- Job: tell a controller, from one slotted optical switch, which way home lies from any angle of a gear wheel. The signal must change at home.
- Datum: wheel axis and the flat end of its hub, 51 mm across.
- Fixing: two M3 threads in the hub at 22.6 mm radius, at 135° and 225°.
- A lock nut 38 mm across stands on the hub's centre.
- The switch sits at 270°. Its slot runs from 2 mm below the hub face to 3 mm above. Its arms reach in to 28 mm radius, with the beam near their tips; the slot's floor is at 40.5 mm.
- No load but its own turning, at up to 10 rpm.
- Two per machine, 400 a year.

A single notch would mark home but say nothing elsewhere. A half disc keeps the switch dark for one half turn and lit for the other, so one reading gives the direction. Its straight edge crosses the switch at home.

The piece is flat, so it is laser-cut from 1.21 mm stainless sheet and tumbled to take off the burr. Lying on the hub, it passes the slot with 2 mm below and 1.8 above.

The dark half has a radius of 35 mm: 7 mm past the arm tips and 5.5 short of the slot's floor. The other half is a ring of 26 mm radius, which passes 2 mm inside the arms. The 39 mm bore clears the lock nut by 0.5 mm all round. Both screws lie in the dark half, where the sheet is widest.

The model, in build123d:

```python
"""Vane. Darkens the home switch over one half turn, so that the controller knows which way home lies from any angle."""

from math import cos, radians, sin
from build123d import *

CLEARANCE = {3: 3.4, 4: 4.5, 5: 5.5, 8: 9.0}
VANE_T, VANE_RADII, VANE_SCREW_R = 1.21, (19.5, 26, 35), 22.6


def ring(pcd, count, start=0):
    """Points spaced evenly round a circle."""
    return [(pcd / 2 * cos(radians(start + k * 360 / count)), pcd / 2 * sin(radians(start + k * 360 / count))) for k in range(count)]


VANE_SCREWS = ring(2 * VANE_SCREW_R, 4, 135)[:2]

bore_r, ring_r, rim_r = VANE_RADII
with BuildPart() as vane:
    with BuildSketch():
        Circle(rim_r)
        split(bisect_by=Plane.YZ, keep=Keep.BOTTOM)
        Circle(ring_r)
        Circle(bore_r, mode=Mode.SUBTRACT)
        with Locations(*VANE_SCREWS):
            Circle(CLEARANCE[3] / 2, mode=Mode.SUBTRACT)
    extrude(amount=VANE_T)

result = vane.part
```
